Three bristle bundles sweep dirt from skirting boards into a floor robot's path; this part holds them and turns with the drive shaft at 150 rpm, with up to 0.12 N m when something jams. Heights are from the floor: the shaft is 7.2 mm round down to a shoulder at 18.8 mm, and below it a 5 mm square that ends 12 mm up, with beads 0.35 mm proud on two sides between 14.6 and 15.8 mm, and the hollow above is flat at 19.5 mm out to 13 mm radius, then slopes down to 10 mm at 34 mm. Each bundle's root is 3.2 x 1.6 mm and lies 16 to 24 mm out along a line that leaves the axis 14.9 mm up and falls 22 degrees, the three spaced evenly. Owners pull the brush off by hand to clear hair; the bristles strike chair legs all day. Make 200,000 a year.

Jams and chair legs call for arms that give way, and removal by hand calls for a socket that stretches. One soft material does both: TPE of 90 Shore A, injection moulded round the bundles' roots, so nothing has to be glued or clamped.

The body is 23 mm across and its top stands 0.7 mm below the hollow's flat. It is cored out from above into a cup with a central boss, which avoids a thick lump that would sink as it cools. The boss has a 4.95 mm square socket, a light squeeze on the shaft over 6.8 mm of length. Two pockets in it snap over the beads; to pass them the socket stretches about 0.4 mm a side.

Three arms droop with the bundles and grip 7.5 mm of each root. They are widest at mid-height and taper both ways, so the mould can part along the droop. At the bristle tips, 69 mm out, the jam torque gives only 0.12 / 0.069 = 1.7 N.

The model, in FreeCAD:

```python
"""Side brush hub. TPE of 90 Shore A."""

import math
import FreeCAD as App
import Part
from FreeCAD import Vector

DRAFT = 1
DISH_Z = 19.5
BRUSH_HUB_R = 11.5
BRUSH_DROOP = 22
BRUSH_ARM_Z = 14.9
BRUSH_SQUARE = 5
BRUSH_BEAD_Z = (14.6, 15.8)


def slope(angle):
    return math.tan(math.radians(angle))


def rounded(before, spot, after, r):
    """The three points of the arc of radius r that rounds the corner at spot."""
    a, b = (spot - before).normalize(), (after - spot).normalize()
    turn = a.getAngle(b)
    leg, rise = r * math.tan(turn / 2), r / math.cos(turn / 2) - r
    return spot - a * leg, spot + (b - a).normalize() * rise, spot + b * leg


def around(size, z0, z1):
    """An upright block centred on the z axis."""
    return Part.makeBox(size[0], size[1], z1 - z0, Vector(-size[0] / 2, -size[1] / 2, z0))


def post(d, z0, z1, draft=DRAFT):
    """A round core: d across at z0, narrowing down to z1."""
    high = z0 - z1
    return Part.makeCone(d / 2, d / 2 - high * slope(draft), high, Vector(0, 0, z0), Vector(0, 0, -1))


def drooping(k):
    """The frame of arm k: x runs out and down along it."""
    turn = App.Placement(Vector(0, 0, 0), App.Rotation(Vector(0, 0, 1), 120 * k))
    droop = App.Placement(Vector(0, 0, BRUSH_ARM_Z), App.Rotation(Vector(0, 1, 0), BRUSH_DROOP))
    return (turn * droop).toMatrix()


top = DISH_Z - 0.7

# hub body
p0 = Vector(0, 0, 8.6)
p1 = Vector(5, 0, 8.6)
p2 = Vector(BRUSH_HUB_R, 0, 9.9)
p3 = Vector(BRUSH_HUB_R - 0.2, 0, top)
p4 = Vector(0, 0, top)
belly = rounded(p0, p1, p2, 10)
rim = rounded(p1, p2, p3, 1)
profile = Part.Wire([
    Part.LineSegment(p0, belly[0]).toShape(),
    Part.Arc(*belly).toShape(),
    Part.LineSegment(belly[2], rim[0]).toShape(),
    Part.Arc(*rim).toShape(),
    Part.LineSegment(rim[2], p3).toShape(),
    Part.LineSegment(p3, p4).toShape(),
    Part.LineSegment(p4, p0).toShape(),
])
hub = Part.Face(profile).revolve(Vector(0, 0, 0), Vector(0, 0, 1), 360)

# arms
section = [(-2.7, -0.01), (-2.2, -2.1), (2.2, -2.1), (2.7, -0.01), (2.2, 2.1), (-2.2, 2.1)]
points = [Vector(8, y, z) for y, z in section]
arm = Part.Face(Part.makePolygon(points + points[:1])).extrude(Vector(23.5 - 8, 0, 0))
hub = hub.multiFuse([arm.transformed(drooping(k)) for k in range(3)]).removeSplitter()

# ring-shaped hollow and the square for the shaft
hub = hub.cut(post(2 * BRUSH_HUB_R - 3.6, top + 1, 12.6).cut(post(9.6, top + 2, 11, -DRAFT)))
hub = hub.cut(around((BRUSH_SQUARE - 0.05, BRUSH_SQUARE - 0.05), 11.5, top + 1))
hub = hub.cut(around((BRUSH_SQUARE + 0.8, BRUSH_SQUARE - 0.05), BRUSH_BEAD_Z[0] - 0.1, BRUSH_BEAD_Z[1] + 0.1))  # snaps over the shaft's beads

# pockets in the ends of the arms
pocket = Part.makeBox(24 - 16, 3.2, 1.6, Vector(16, -1.6, -0.8))
pocket = pocket.makeFillet(0.45, [e for e in pocket.Edges if e.Length > 7])
for k in range(3):
    hub = hub.cut(pocket.transformed(drooping(k)))

result = hub.removeSplitter()
Part.show(result)
```
